- Shaft of a 5 kW servo motor, 2,000 rpm, 71.6 N m peak. Datum: motor's mounting face, rearward positive.
- Output end: plain 35 mm, 75 mm usable, projecting 79 mm; 2,060 N radial at its middle, or 980 N axial.
- Oil seal for a 40 mm track, from −3 to 4 mm.
- Front bearing, 40 mm bore, 7 to 25 mm: locates the shaft both ways. Rear bearing, 30 mm bore, 146 to 162 mm.
- Rotor core, 45 mm bore, 32 to 138 mm, shrunk on.
- Brake hub, 25 mm bore, 168.5 to 188.5 mm, with an 8 mm keyway; 61 N m.
- Encoder coupling at the rear: takes a tang 5 mm wide and 4 mm long, ending at 207.5 mm; no backlash allowed.
- 3,000 a year.

Everything slides on from one end or the other, so the diameters fall both ways from a 50 mm collar between front bearing and core. The shaft is turned from C45 bar from both ends, steadied by a tailstock centre, then ground on its seats.

The worst bending section is the front circlip groove, 37.5 mm across: 2,060 N × 46.5 mm gives 96 N m and 18.5 MPa, before the notch effect. The brake's 61 N m puts about 34 MPa of shear on the 21 mm left beneath the hub's keyseat. C45 has ample reserve for both.

The seal track is 39.96 mm, so the bearing passes it freely before it reaches its 40.01 mm seat. It is induction-hardened to resist the lip. The core seat has 0.06 mm of interference. Circlips hold both bearings and the hub, and a keyseat 4 mm deep drives the hub. The tang's flanks are each held within 0.01 mm, because the coupling's fit depends on them.

CAD program (CadQuery, mm):

```python
"""Shaft."""

import math
import cadquery as cq

LEAD_IN = 0.5
SHAFT_D, SHAFT_OUT, SHAFT_USABLE = 35, 79, 75
CENTRE_HOLE_D = 4
FRONT_BEARING = (40, 80, 18)  # 6208: bore, outside, width
REAR_BEARING = (30, 62, 16)  # 6206
FRONT_BEARING_AT, REAR_BEARING_AT = 7, 146
SEAT_FIT, SHRINK_FIT, HUB_PLAY, TRACK_PLAY = 0.01, 0.06, 0.02, 0.04  # all ground
COLLAR_D, CORE_BORE, REAR_SHOULDER_D, HUB_BORE = 50, 45, 38, 25
TAIL_D, TAIL_AT, STUB_D, STUB_AT, SHAFT_END = 20, 192.5, 14, 202, 207.5
TANG_W, TANG_L = 5, 4
KEY_W = 8
KEY_H = 7
KEY_L = 18
KEYSEAT_DEPTH = 4
CIRCLIPS = {10: (9.6, 1, 1.8), 25: (23.9, 1.2, 3), 30: (28.6, 1.5, 3.5), 40: (37.5, 1.75, 4.4)}  # DIN 471: groove, thickness, width
CIRCLIP_PLAY = 0.1
STACK_AT = 33
STACK_L = 105
STACK_END = STACK_AT + STACK_L
CORE_RIM_L = 1
CORE_AT = STACK_AT - CORE_RIM_L
HUB_AT = 168.5
HUB_L = 20


def half_section(points):
    """Half a lengthwise section through (radius, z), to revolve."""
    return cq.Workplane("XZ").polyline(points).close()


def journal(d, start, end, chamfer=LEAD_IN):
    """One step of a shaft, with its lead-in at start."""
    return [(d / 2 - chamfer, start), (d / 2, start + math.copysign(chamfer, end - start)), (d / 2, end)]


def circlip_groove(d, z):
    root, t, _ = CIRCLIPS[d]
    return half_section([(root / 2, z), (d, z), (d, z + t + CIRCLIP_PLAY), (root / 2, z + t + CIRCLIP_PLAY)])


SHOULDER_AT = SHAFT_USABLE - SHAFT_OUT
COLLAR_AT = FRONT_BEARING_AT + FRONT_BEARING[2]
SHAFT_CLIPS = [(FRONT_BEARING[0], FRONT_BEARING_AT - CIRCLIPS[FRONT_BEARING[0]][1] - CIRCLIP_PLAY), (REAR_BEARING[0], REAR_BEARING_AT + REAR_BEARING[2]), (HUB_BORE, HUB_AT + HUB_L)]
SHAFT_FRONT = [
    *journal(SHAFT_D, -SHAFT_OUT, SHOULDER_AT, 1), *journal(FRONT_BEARING[0] - TRACK_PLAY, SHOULDER_AT, FRONT_BEARING_AT - 1.5, 0.8),
    ((FRONT_BEARING[0] + SEAT_FIT) / 2, FRONT_BEARING_AT - 1), ((FRONT_BEARING[0] + SEAT_FIT) / 2, COLLAR_AT), *journal(COLLAR_D, COLLAR_AT, CORE_AT)]
SHAFT_REAR = [
    *journal(STUB_D, SHAFT_END, STUB_AT), *journal(TAIL_D, STUB_AT, TAIL_AT), *journal(HUB_BORE - HUB_PLAY, TAIL_AT, HUB_AT),
    *journal(REAR_BEARING[0] + SEAT_FIT, HUB_AT, REAR_BEARING_AT, 0.3), *journal(REAR_SHOULDER_D, REAR_BEARING_AT, STACK_END), *journal(CORE_BORE + SHRINK_FIT, STACK_END, CORE_AT, 1)]
REAR_CENTRE_D = 3


def tang_flats(z):
    """What is milled off a shaft's end to leave its tang."""
    return (
        cq.Workplane("XY", origin=(0, 0, z))
        .rarray(1, TANG_W + STUB_D, 1, 2)
        .rect(2 * STUB_D, STUB_D)
        .extrude(-TANG_L)
    )


def cone(d):
    return d / 2 / math.tan(math.radians(30))


shaft = half_section([
    (0, cone(CENTRE_HOLE_D) - SHAFT_OUT), (CENTRE_HOLE_D / 2, -SHAFT_OUT),
    *SHAFT_FRONT, *SHAFT_REAR[::-1],
    (REAR_CENTRE_D / 2, SHAFT_END), (0, SHAFT_END - cone(REAR_CENTRE_D)),
]).revolve(360, (0, 0, 0), (0, 1, 0))

# Circlip grooves, the hub's keyseat and the encoder's tang
for d, z in SHAFT_CLIPS:
    shaft = shaft.cut(circlip_groove(d, z).revolve(360, (0, 0, 0), (0, 1, 0)))
keyseat = (
    cq.Workplane("XZ", origin=(0, HUB_BORE / 2 - KEYSEAT_DEPTH, HUB_AT + HUB_L / 2))
    .slot2D(KEY_L, KEY_W, 90)
    .extrude(-KEY_H)
)
shaft = shaft.cut(keyseat).cut(tang_flats(SHAFT_END))

result = shaft
```
